Inside the mouth of a decorative megaphone there should be a white, blunt centre piece, like the driver of a real one. It makes no sound.

Measure from the flat floor inside the horn, along its axis. The floor is flat to about 50 mm radius. The mouth is 97.5 mm above it and at least 180 mm wide. The piece stands on the floor, centred, and must not project from the mouth. The horn is formed ABS with a 2.5 mm wall and points 17° upward, so the piece leans with it. Fix it without screws through the horn.

Indoors, out of reach, no load but its own weight. One per kiosk, 200 kiosks a year. Keep it light.

At 200 a year a small hollow shape is cheapest without a mould, so I print it in PA12 powder. Powder printing needs no supports, but loose powder must get out. The foot is therefore open, with a 52 mm bore.

The cone is 84 mm high and ends 13.5 mm inside the mouth: easy to see, never proud. It tapers from 64 mm at the foot to 48 mm, and a 20 mm radius rounds the front. The walls are about 2 mm, enough for a part that carries only itself.

At the foot the wall turns inward to a ring 6 mm wide and 4 mm high. This gives π × (32² − 26²) = 1,090 mm² to glue, where the bare wall would give about a third. Solvent cement does not bite on nylon, so two-part epoxy on roughened faces holds it.

The model, in FreeCAD:

```python
"""Horn cone."""

import math

import FreeCAD as App
import Part
from FreeCAD import Vector


def outline(*points):
    """A polygon; a third number rounds that corner."""
    corners = [Vector(p[0], 0, p[1]) for p in points]
    arcs = []
    for i, p in enumerate(points):
        corner = corners[i]
        if len(p) == 3 and p[2]:
            r = p[2]
            a = (corners[i - 1] - corner).normalize()
            b = (corners[(i + 1) % len(corners)] - corner).normalize()
            half = a.getAngle(b) / 2
            length = r / math.tan(half)
            middle = corner + (a + b).normalize() * (r / math.sin(half) - r)
            arcs.append((corner + a * length, middle, corner + b * length))
        else:
            arcs.append((corner,))
    edges = []
    for i, arc in enumerate(arcs):
        if len(arc) == 3:
            edges.append(Part.Arc(*arc).toShape())
        following = arcs[(i + 1) % len(arcs)]
        edges.append(Part.LineSegment(arc[-1], following[0]).toShape())
    return Part.Face(Part.Wire(edges))


def turned(*profile):
    """Revolves (radius, z) points about z."""
    return outline(*profile).revolve(Vector(0, 0, 0), Vector(0, 0, 1), 360)


result = turned((32, 0), (24, 84, 20), (0, 84), (0, 82), (22, 82, 18), (29.5, 4), (26, 4), (26, 0))
Part.show(result)
```
